On a walk-behind truck the operator's handle turns the whole drive unit. This part joins handle, motor and turning ring. Datum: the steering axis, with 0° pointing to the handle.

- Below: a ring 208 outside, 148 inside. Six M8 screws on a 182 circle at 30°, 90° and so on go down through it.
- A gearbox neck of 124 stands up in the middle and centres the motor itself.
- Above: the motor's four M8 screws, on the same circle at 60°, 120°, 240° and 300°, 8 deep; three M6 cover posts at radius 97, at 45°, 180° and 315°.
- Two hinge lugs, 10 thick and 29 between centres, stand from 80 to 142 along 0°.
- Turning ends at ±90° against two fixed 20 mm pins, 40 behind the axis and 128 to each side.
- Load: 360 Nm from a push on the handle.
- Yearly need: 1,000.

All the interfaces lie in one plane, so one flat S355 plate serves them all. It is laser cut, drilled and tapped, and zinc plated with the lugs welded on.

The disc has a radius of 108, enough to cover the ring below. A 126 hole leaves 1 round the gearbox neck, so the plate doesn't fight it over centring the motor.

A tongue 60 wide carries the lugs. At 90° its flank lies 30 from the axis, exactly where the pins' sides are, so the tongue is also the steering stop. It reaches 147, past both the lugs and the pins.

The plate is 10 thick, which takes the motor screws' 8 of thread. The tongue alone would see 360 Nm / 1,000 mm³ = 360 MPa, too much for S355. But the lugs begin at 80, over the ring, and stiffen it across its root.

The part in FreeCAD (millimetres):

```python
"""Steering plate. Carries the motor, which the gearbox centres through its hole; its tongue bears the tiller lugs and meets the steering stops."""

import math
import FreeCAD as App
import Part
from FreeCAD import Vector

CLEAR = {3: 3.4, 4: 4.5, 5: 5.5, 6: 6.6, 8: 9, 10: 11, 12: 13.5, 14: 14.5, 16: 17.5, 20: 21}
INNER_PCD = 182
STEER_PLATE_T = 10
STEER_PLATE_R = 108
TONGUE_HALF = 30
TONGUE_REACH = 147
MOTOR_SEAT_D = 124
MOTOR_EAR_ANGLES, CAP_POST_ANGLES, CAP_POST_R = (60, 120, 240, 300), (45, 180, 315), 97


def sin(angle):
    return math.sin(math.radians(angle))


def cos(angle):
    return math.cos(math.radians(angle))


def polar(r, angles, centre=(0, 0)):
    return [(centre[0] + r * cos(a), centre[1] + r * sin(a)) for a in angles]


def holes(d, spots):
    """Round holes through the plate."""
    return [Part.makeCylinder(d / 2, STEER_PLATE_T + 2, Vector(x, y, -1)) for x, y in spots]


INNER_BOLT_ANGLES = range(30, 360, 60)

tongue = Part.makeBox(TONGUE_REACH, 2 * TONGUE_HALF, STEER_PLATE_T, Vector(0, -TONGUE_HALF, 0))
corners = [
    e for e in tongue.Edges
    if abs(e.CenterOfMass.x - TONGUE_REACH) < 0.01 and abs(e.CenterOfMass.z - STEER_PLATE_T / 2) < 0.01
]
tongue = tongue.makeFillet(8, corners)

plate = Part.makeCylinder(STEER_PLATE_R, STEER_PLATE_T).fuse(tongue).removeSplitter()
plate = plate.cut(
    holes(MOTOR_SEAT_D + 2, [(0, 0)])
    + holes(CLEAR[8], polar(INNER_PCD / 2, INNER_BOLT_ANGLES))
    + holes(8, polar(INNER_PCD / 2, MOTOR_EAR_ANGLES))
    + holes(6, polar(CAP_POST_R, CAP_POST_ANGLES))
)

result = plate
Part.show(result)
```
